- Carries a clutch pedal's push, up to 1,250 N, into a piston. Datum: centre of its pivot in the piston.
- Piston socket: spherical, 14.25 mm.
- A fixed washer with a 12 mm hole keeps the rod in. At rest its near face is 3.9 mm behind the datum; at full stroke, 30 mm further on, its far face is at 35.1 mm.
- The rod must tilt 3 degrees each way over the whole stroke.
- A rubber boot's lip, 6.9 mm inside, wipes the rod. At full stroke the boot ends 44.4 mm behind the datum.
- A clevis with 11.2 mm of M8 x 1.25 thread starts at 66.5 mm, adjustable 1 mm in and 8.5 mm out, with a 6.8 mm lock nut in front. Its pin is 36.5 mm further on.
- The garage must be able to hold the rod with a spanner.
- Salt and dirt; 20,000 a year.

A ball on a thin rod would turn most of a bar into chips, so the rod is cold headed in C10C steel and the thread is rolled. The shank between ball and hexagon can't leave a solid die and is turned. Zinc plating follows.

The 14 mm ball fits the socket and can't pass the washer's 12 mm hole. The shank is 7.2 mm, which allows atan(2.4 / 35.1) = 3.9 degrees at full stroke and gives the boot's lip 0.3 mm of grip.

The spanner hexagon, 8 mm across flats, lies from 50.5 to 57 mm. There it stays clear of the boot at full stroke and just ahead of the nut.

Ending 84 mm from the datum, the rod keeps 8 mm of full thread in the clevis at the outermost setting. The thread is the weakest section, 1,250 / 36.6 mm² = 34 MPa. Elastic buckling over 103 mm would take about 25 kN, so it doesn't govern.

CAD program (FreeCAD, mm):

```python
"""Pushrod."""

from math import cos, radians, sin, sqrt
import FreeCAD as App
import Part
from FreeCAD import Vector

EDGE = 0.5
BALL_D = 14
ROD_L = 84
ROD_CENTRE = 2.5
ROD_D = 7.2
ROD_THREAD = 8
ROD_AF, ROD_HEX_D, ROD_HEX_AT, ROD_HEX_L, ROD_RAMP = 8, 8.5, 50.5, 6.5, 1.2
ROD_NECK_AT = sqrt(BALL_D**2 - ROD_HEX_D**2) / 2

r, hex_end = ROD_HEX_D / 2, ROD_HEX_AT + ROD_HEX_L

ball = Part.Arc(
    Vector(0, 0, -BALL_D / 2),
    Vector(0, BALL_D / 2, 0),
    Vector(0, r, ROD_NECK_AT),
).toShape()
outline = Part.makePolygon([
    Vector(0, r, ROD_NECK_AT),
    Vector(0, ROD_D / 2, ROD_NECK_AT),
    Vector(0, ROD_D / 2, ROD_HEX_AT - ROD_RAMP),
    Vector(0, r, ROD_HEX_AT),
    Vector(0, r, hex_end),
    Vector(0, ROD_THREAD / 2, hex_end + EDGE),
    Vector(0, ROD_THREAD / 2, ROD_L - 1),
    Vector(0, ROD_THREAD / 2 - 1, ROD_L),
    Vector(0, ROD_CENTRE / 2, ROD_L),
    Vector(0, 0, ROD_L - ROD_CENTRE * cos(radians(30))),
    Vector(0, 0, -BALL_D / 2),
])
profile = Part.Face(Part.Wire([ball] + outline.Edges))
rod = profile.revolve(Vector(0, 0, 0), Vector(0, 0, 1), 360)

# spanner flats
hex_r = ROD_AF / cos(radians(30)) / 2
flats_at, flats_l = ROD_HEX_AT - 1, ROD_HEX_L + 1.5
corners = [
    Vector(hex_r * cos(radians(60 * i)), hex_r * sin(radians(60 * i)), flats_at)
    for i in range(6)
]
hexagon = Part.Face(Part.makePolygon(corners + corners[:1]))
flats = Part.makeCylinder(ROD_HEX_D, flats_l, Vector(0, 0, flats_at)).cut(
    hexagon.extrude(Vector(0, 0, flats_l))
)

result = rod.cut(flats)
Part.show(result)
```
